The battery drawer of our drone closes against two posts, one at each side of the box's rear opening. One design must serve left and right. Build 40 a year.

Measure from the box's centre line, its rear edge and its mid-height. The side walls are 1.2 mm sheet with inner faces 90.8 mm from the centre line. Each has two 3.8 mm holes, 12 mm in from the rear edge and 35 mm above and below mid-height, for M3 screws from outside. Inside, the box is about 117 mm high, with bent corners.

The drawer's door lies flat on the rear edge and is held at each side by a captive M4 screw, 80.5 mm out at mid-height. The drawer, with its battery straps, slides through and reaches 71.2 mm from the centre line.

The two packs weigh 3.9 kg together and may push at the door with 3 g.

One leg along the wall and one across the opening make an angle, so it is laser-cut and bent once from 1.2 mm 5052-H32, which bends without cracking. It is tumbled and anodised.

The leg across the opening ends 72.5 mm from the centre line. That leaves 1.3 mm beside the straps, so it also guides the drawer. The leg along the wall is 20 mm deep and covers the screws at 12 mm.

Sheet this thin won't hold a thread that is used at every battery change. The holes are therefore sized for self-clinching nuts: two of 4.2 mm for the M3 wall screws and one of 5.4 mm for the door's M4. The door pushes with 115 / 2 = 57 N, only 10 mm from the wall, so the bending is slight.

At 100 mm high it stays clear of the box's bent corners. The holes are symmetrical about mid-height, so the same piece turned over fits the other side.

CAD program (OpenSCAD, mm):

```openscad
// Door jamb.

$fn = 96;

CLINCH_HOLE = 4.2;
BOX_W = 184;
BOX_T = 1.2;
END_FLANGE = 20;
END_SCREW_X = 12;
END_SCREW_Z = 35;
BOX_CORNER = 4;
// two jambs guide the drawer, and its door seats on them
JAMB_H = 100;
JAMB_Y = 72.5;
DOOR_SCREW_Y = 80.5;
M4_CLINCH_HOLE = 5.4;

FLANGE_Y = BOX_W / 2 - BOX_T;  // outer face of the flange
eps = 0.1;

function bend_radius(t) = t < 3 ? t : t + 1;

function arc(c, r, from, to, n = 24) =
    [for (i = [0:n]) let (a = from + (to - from) * i / n) c + r * [cos(a), sin(a)]];

// The section of the bent sheet.
module jamb_fold(t) {
    r = bend_radius(t);
    c = [r + t, FLANGE_Y - r - t];
    polygon(concat(
        [[END_FLANGE, FLANGE_Y]],
        arc(c, r + t, 90, 180),
        [[0, JAMB_Y], [t, JAMB_Y]],
        arc(c, r, 180, 90),
        [[END_FLANGE, FLANGE_Y - t]]
    ));
}

// A leaf of the jamb from x0 to x1, with round corners.
module leaf(x0, x1) {
    offset(r = BOX_CORNER) offset(delta = -BOX_CORNER)
        translate([x0, -JAMB_H / 2]) square([x1 - x0, JAMB_H]);
}

module jamb() {
    difference() {
        intersection() {
            linear_extrude(JAMB_H, center = true) jamb_fold(BOX_T);

            // free corners of the flange
            translate([0, BOX_W / 2, 0]) rotate([90, 0, 0])
                linear_extrude(BOX_W / 2) leaf(-2 * BOX_CORNER, END_FLANGE);

            // free corners of the web
            translate([-eps, 0, 0]) rotate([90, 0, 90])
                linear_extrude(END_FLANGE + 2 * eps) leaf(JAMB_Y, BOX_W / 2 + 2 * BOX_CORNER);
        }

        for (z = [-END_SCREW_Z, END_SCREW_Z])
            translate([END_SCREW_X, BOX_W / 2, z]) rotate([90, 0, 0])
                cylinder(d = CLINCH_HOLE, h = 2 * BOX_T + eps);

        translate([-eps, DOOR_SCREW_Y, 0]) rotate([0, 90, 0])
            cylinder(d = M4_CLINCH_HOLE, h = BOX_T + 2 * eps);
    }
}

jamb();
```
